Design the inner end of a drone's folding arm, the piece between the arm tube and the hinge. All four arms use it, so 120,000 a year.

Datum is the hinge centre, u along the tube, v toward the latch, z along the hinge.
- Hinge: a 10 mm bolt in two flanged bushes, 12 mm outside and 11 mm long under 1 mm flanges, between fork cheeks at z = ±26.
- Open stop: the cheeks end in flat faces at u = 52, from v = 2 to 58.
- Tube: 50 mm outside, axis at v = 28, starting at u = 60. It has 5.2 mm cross holes at u = 112, top and bottom.
- Latch: two link plates, 8.4 mm apart, push a 6 mm bolt at (70, 71.5) toward the fork with up to 2.4 kN.

A 14 mm cable bundle and a 10 mm hose pass from the fork into the tube. The worst load is 400 N upward, 768 mm from the hinge.

400 N at 768 mm is 307 N m. With the arm latched open, a flange presses on the upper cheek and the lower side pulls on the hinge bolt, about 6 kN each over 50 mm. I carry that in two plates, each 4.8 mm thick where they leave the back wall that joins them. Near the hinge a plate is about 30 mm wide, so it sees some 42 MPa.

The side toward the latch stays open, and a 39 mm mouth leads cables and hose into the tube. The back is cored into triangles with 2.3 mm ribs, which keeps it stiff in shear without a thick section.

The tube sits 75 mm deep in a 50.2 mm bore, leaving 0.1 mm all round for glue, with an M5 thread above and below for cross screws. An 8 mm lug fits between the latch plates.

It is die-cast in A380 with slides for socket, box and lattice. The tube seat and pivot bores are then machined. The shape is symmetrical about its mid-plane, so it fits all four arms.

The model, in CadQuery:

```python
"""Arm root. A latticed back and two plates carry the tube's moment to the hinge."""

import math
import cadquery as cq

SIDES = (1, -1)
DRAFT = 1.0
ARM_V = 28
TUBE_SEAT = 50.2
TUBE_FROM, ROOT_END, ROOT_PIN_U = 60, 135, 112
SEAT_U = 52  # the root's flange meets the fork here
FORK_GAP = 26
BUSH_D = 12
BUSH_FLANGE = 1
ROOT_H = FORK_GAP - BUSH_FLANGE - 0.1
LUG = (70, 71.5)
LUG_H = 4
SLEEVE_H = 31
ROOT_PIN_D = 5  # threads stand at the major diameter


def tan(degrees):
    return math.tan(math.radians(degrees))


def panel(width, height, r):
    return cq.Sketch().rect(width, height).vertices().fillet(r)


ROOT_MOUTH, ROOT_BACK, ROOT_FLOOR, ROOT_PLATE = 39, -13, 6, 4.8
LATTICE_U, LATTICE_HALF, LATTICE_RIB = 32, 20.2, 2.3

face, high, rib = SEAT_U - FORK_GAP * tan(DRAFT), ROOT_H - 0.5, LATTICE_RIB / 2
cell = [(2.4 * rib, rib), (LATTICE_HALF, rib), (LATTICE_HALF, LATTICE_HALF - 1.4 * rib)]
cells = [[(LATTICE_U + i * p[k], j * p[1 - k]) for p in cell] for i in SIDES for j in SIDES for k in (0, 1)]

# Back and plates
outline = (
    cq.Sketch()
    .polygon([(0, ROOT_BACK + 3), (12, ROOT_BACK), (56, ROOT_BACK), (56, 46), (44, 32), (0, 11), (0, ROOT_BACK + 3)])
    .vertices(">>Y[-2]")
    .fillet(20)
)
root = cq.Workplane("XY").placeSketch(outline).extrude(high, both=True, taper=DRAFT)

# Flange
flange_end = TUBE_FROM - 0.7
flange = (
    cq.Workplane("XY", origin=((face + flange_end) / 2, (ROOT_BACK + 57.5) / 2, 0))
    .placeSketch(panel(flange_end - face, 57.5 - ROOT_BACK, 1.5))
    .extrude(33, both=True, taper=DRAFT)
)
root = root.union(flange)

# Room between the plates
pocket = (
    cq.Workplane("XZ", origin=(SEAT_U / 2, ROOT_FLOOR, 0))
    .placeSketch(panel(SEAT_U, 2 * (high - ROOT_PLATE), 4))
    .extrude(-55, taper=-DRAFT)
)
root = root.cut(pocket)

# Lug
lug = (
    cq.Sketch()
    .polygon([(58, 52), (104, 52), (LUG[0] + 6, LUG[1] + 7.5), (LUG[0] - 6, LUG[1] + 7.5), (58, 52)])
    .vertices(">Y")
    .fillet(5)
)
root = root.union(cq.Workplane("XY").placeSketch(lug).extrude(LUG_H, both=True, taper=2))

# Tube sleeve and its collar
sleeve = cq.Workplane("YZ", origin=(TUBE_FROM - 3, ARM_V, 0))
root = root.union(sleeve.circle(57 / 2).extrude(ROOT_END - TUBE_FROM + 3))
root = root.union(sleeve.circle(58.6 / 2).extrude(20, taper=2.5))

# Hinge and pin bosses
root = root.union(cq.Workplane("XY").circle(24 / 2).extrude(ROOT_H, both=True, taper=DRAFT))
boss = cq.Workplane("XY", origin=(ROOT_PIN_U, ARM_V, 26)).circle(13 / 2).extrude(SLEEVE_H - 26, taper=5)
root = root.union(boss).union(boss.mirror("XY"))

# Lattice
for c in cells:
    opening = cq.Sketch().polygon([*c, c[0]]).vertices().fillet(0.9)
    root = root.cut(cq.Workplane("XZ", origin=(0, ROOT_BACK, 0)).placeSketch(opening).extrude(-15, taper=1.5))

root = root.cut(cq.Workplane("YZ", origin=(SEAT_U - 3, ARM_V, 0)).circle(ROOT_MOUTH / 2).extrude(12, taper=-2))

# Tube seat, chamfered at its mouth
seat = (
    cq.Workplane("XY", origin=(ROOT_END, ARM_V, 0))
    .polyline([
        (0, 0),
        (0, TUBE_SEAT / 2 + 0.5),
        (-0.5, TUBE_SEAT / 2),
        (TUBE_FROM - ROOT_END, TUBE_SEAT / 2),
        (TUBE_FROM - ROOT_END, 0),
    ])
    .close()
    .revolve(360, (0, 0, 0), (1, 0, 0))
)
root = root.cut(seat)

# Hinge, lug and pin holes
root = root.cut(cq.Workplane("XY").circle(BUSH_D / 2).extrude(30, both=True))
root = root.cut(cq.Workplane("XY", origin=(*LUG, 0)).circle(6.05 / 2).extrude(10, both=True))
root = root.cut(cq.Workplane("XY", origin=(ROOT_PIN_U, ARM_V, 0)).circle(ROOT_PIN_D / 2).extrude(SLEEVE_H + 1, both=True))

result = root
```
